- Joins a trailing caster wheel to its swivel stem, at the front of a mower.
- Datum: the vertical swivel axis, and the underside of the stem's collar.
- Stem: collar 12 mm across, with an M8 thread 13 mm long below it for a lock nut.
- Wheel: 92 mm across and 48 wide, centred sideways on the swivel axis. Its axle is horizontal, 35 mm behind the swivel axis and 57 below the datum.
- Wheel pin: the same M8 thread and 12 mm collar. The collar's face lies 26 mm to one side of the swivel axis, and the thread points away from the wheel.
- It turns full circle. Stay inside the 81 mm radius that the wheel sweeps, and below the datum.
- Load: 100 N at the ground, upward or sideways, and knocks from stones.
- Wet grass all season. 120,000 a year.

The wheel is held from one side, so one bent plate can join the two pins. I blank it from 3 mm S355, pierce both 8.2 mm holes in the same stroke, bend it once and paint it against rust.

The upright leg runs 2 mm beside the tyre. The top plate lies 8 mm above the wheel, and the stem's nut hangs in front of the wheel's highest point.

A sideways push at the ground is the hard case. In the top plate, at the edge of the stem's collar, it gives 100 N × 101.5 mm = 10.2 N m on a section about 34 × 3 mm, or 200 MPa. About 40% of the steel's yield is left for knocks. At 2 mm thick the same push would reach about 450 MPa and bend the arm for good.

The leg slants back to the wheel pin and stays about 30 mm wide on the way. The bend has an inside radius of 4.5 mm, one and a half times the thickness, and the free corners are rounded.

The model, in build123d:

```python
"""Caster arm. The swivel's axis is z; the wheel trails toward +y.

The ground is z = 0; the underside of the stem's collar lies at z = 103.
"""

import math
from build123d import *

TRAIL = 35
CASTER_R = 46
ARM_T, ARM_BEND, ARM_TOP, ARM_SIDE = 3, 4.5, 103, -26


def slope(degrees):
    return math.tan(math.radians(degrees))


def outline(points, radius=0, grow=0, z=0):
    """A polygon with rounded corners, grown outward."""
    p = [Vector(x, y, z) for x, y in points]
    hand = math.copysign(1, sum(a.cross(b).Z for a, b in zip(p, p[1:] + p[:1])))
    corners = []
    for before, at, after, r in zip(p[-1:] + p, p, p[1:] + p[:1], radius if isinstance(radius, list) else [radius] * len(p)):
        a, b = (at - before).normalized(), (after - at).normalized()
        na, nb = (Vector(v.Y, -v.X) * hand for v in (a, b))
        at, turn = at + (na + nb) * (grow / (1 + a.dot(b))), math.atan2(a.cross(b).Z, a.dot(b)) * hand
        r = r and max(r + math.copysign(1, turn) * grow, 0.4)
        leg = r * math.tan(abs(turn) / 2)
        corners.append((at - a * leg, at + (b - a).normalized() * r * (1 / math.cos(turn / 2) - 1), at + b * leg, r))
    edges = []
    for (start, middle, end, r), following in zip(corners, corners[1:] + corners[:1]):
        edges += ([Edge.make_three_point_arc(start, middle, end)] if r else []) + [Edge.make_line(end, following[0])]
    return Wire(edges)


def prism(points, radius, z0, z1, draft=0, grow=0, plane=Plane.XY):
    """The outline at z0, narrowing by the draft toward z1."""
    return Solid.make_loft([plane * outline(points, radius, g, z) for z, g in ((z0, grow), (z1, grow - abs(z1 - z0) * slope(draft)))], ruled=True)


def post(d, z0, z1, x=0, y=0, draft=0, plane=Plane.XY):
    """A round boss or hole, d across at z0, narrowing by the draft toward z1."""
    base = Plane(plane.from_local_coords((x, y, z0)), x_dir=plane.x_dir, z_dir=plane.z_dir * (1 if z1 > z0 else -1))
    return Solid.make_cone(d / 2, d / 2 - abs(z1 - z0) * slope(draft), abs(z1 - z0), base) if draft else Solid.make_cylinder(d / 2, abs(z1 - z0), base)


def cut(*tools):
    add(list(tools), mode=Mode.SUBTRACT)


ARM_TOP_END, ARM_FOOT, ARM_EDGES = 14, 13, (-14, 22)


def arm_top():
    root = ARM_SIDE + ARM_BEND
    return [(root, ARM_EDGES[0]), (ARM_TOP_END, ARM_EDGES[0]), (ARM_TOP_END, 12), (root + 9, ARM_EDGES[1]), (root, ARM_EDGES[1])], [0, 10, 10, 10, 0]


def arm_side():
    root, low = ARM_TOP - ARM_T - ARM_BEND, CASTER_R - ARM_FOOT
    points = [(ARM_EDGES[0], root), (ARM_EDGES[0], root - 14), (TRAIL - 8, low), (TRAIL + 26, low + 4), (ARM_EDGES[1], root - 8), (ARM_EDGES[1], root)]
    return points, [0, 10, 12, 10, 10, 0]


inner = ARM_SIDE + ARM_BEND
knee = ARM_TOP - ARM_T - ARM_BEND
with BuildPart() as arm:
    with BuildSketch(Plane.XZ.offset(-ARM_EDGES[0])):
        with Locations((inner, knee)):
            Circle(ARM_BEND + ARM_T)
            Circle(ARM_BEND, mode=Mode.SUBTRACT)
            Rectangle(20, 20, align=(Align.MAX, Align.MIN), mode=Mode.INTERSECT)
    extrude(amount=ARM_EDGES[0] - ARM_EDGES[1])
    add(prism(*arm_top(), ARM_TOP - ARM_T, ARM_TOP))
    add(prism(*arm_side(), ARM_SIDE - ARM_T, ARM_SIDE, plane=Plane.YZ))
    cut(post(8.2, 95, 110), post(8.2, -35, -20, TRAIL, CASTER_R, plane=Plane.YZ))

result = arm.part
```
